A pupil's lips buzz against this piece, which feeds the air column of a B-flat cornet and is pushed in and twisted out by hand. It seats in a receiver with a taper of 1:20 on the diameter, 9.7 mm wide at its mouth, with a tip of 8.7 mm going 20 mm deep; 3 mm beyond the tip the leadpipe begins with an 8.4 mm bore. It touches lips and saliva every day and must seal at 0.15 bar, and 3,000 are needed a year.

Everything here is round, so it is turned from brass C360 bar. That alloy contains lead, and the piece sits on the lips, so it is silver plated all over.

The shank carries the 1:20 taper for 31.5 mm, longer than the 20 mm that seat, and is ground so that it holds and seals with a slight twist.

The rim is 26.5 mm across and well rounded, to spread the pressure on young lips. The cup is 16.2 mm wide and 10 mm deep and leads into a 3.8 mm throat. After 9 mm the bore widens in two gentle cones to 7.7 mm at the tip. That leaves 0.5 mm of metal at the tip's edge, and a bore only 0.35 mm a side smaller than the leadpipe's.

The neck is 10.3 mm with raised beads, and the whole piece is 69 mm long, so 49 mm stand out of the receiver to be gripped.

The part in CadQuery (millimetres):

```python
"""Mouthpiece."""

import cadquery as cq

SHANK_TIP = 8.7
SHANK_TAPER = 1 / 20
SHANK_L = 31.5
MOUTHPIECE_L, RIM_D, RIM_H, NECK_D, RING_BEAD_D, BOWL_D = 69, 26.5, 8.5, 10.3, 12.3, 18.4
CUP_D, CUP_DEPTH, THROAT_D = 16.2, 10, 3.8
BACKBORE = [(7.7, 0), (6, 28), (THROAT_D, 50)]  # diameters at depths from the tip


def profile(*corners):
    """The half section of a turned piece, through corners (radius, z) or (radius, z, fillet)."""
    points = [corner[:2] for corner in corners]
    sketch = cq.Sketch().polygon(points + points[:1])
    for r, z, radius in (corner for corner in corners if len(corner) == 3):
        sketch = sketch.reset().vertices(cq.selectors.NearestToPointSelector((r, z, 0))).fillet(radius)
    return sketch.reset()


top, neck, bead, bowl, rim = MOUTHPIECE_L, NECK_D / 2, RING_BEAD_D / 2, BOWL_D / 2, RIM_D / 2
beads = [corner for z in (33, 36, 43) for corner in ((neck, z - 1.5), (bead + 0.3, z, 0.7), (neck, z + 1.5))]
section = profile(
    (SHANK_TIP / 2, 0), ((SHANK_TIP + SHANK_L * SHANK_TAPER) / 2, SHANK_L), *beads[1:3], *beads[4:],
    (neck, 46, 3), (bowl, 51.5, 6), (bowl, 58, 1), (bowl + 1.3, 59), (bowl + 1.3, top - RIM_H), (rim, top - RIM_H, 1), (rim, top, 2.5),
    (CUP_D / 2, top, 1.5), (CUP_D / 2 - 1, top - CUP_DEPTH + 3, 6), (THROAT_D / 2, top - CUP_DEPTH),
    *[(d / 2, depth) for d, depth in reversed(BACKBORE)],
)

result = cq.Workplane("XZ").placeSketch(section).revolve(360, (0, 0, 0), (0, 1, 0))
```
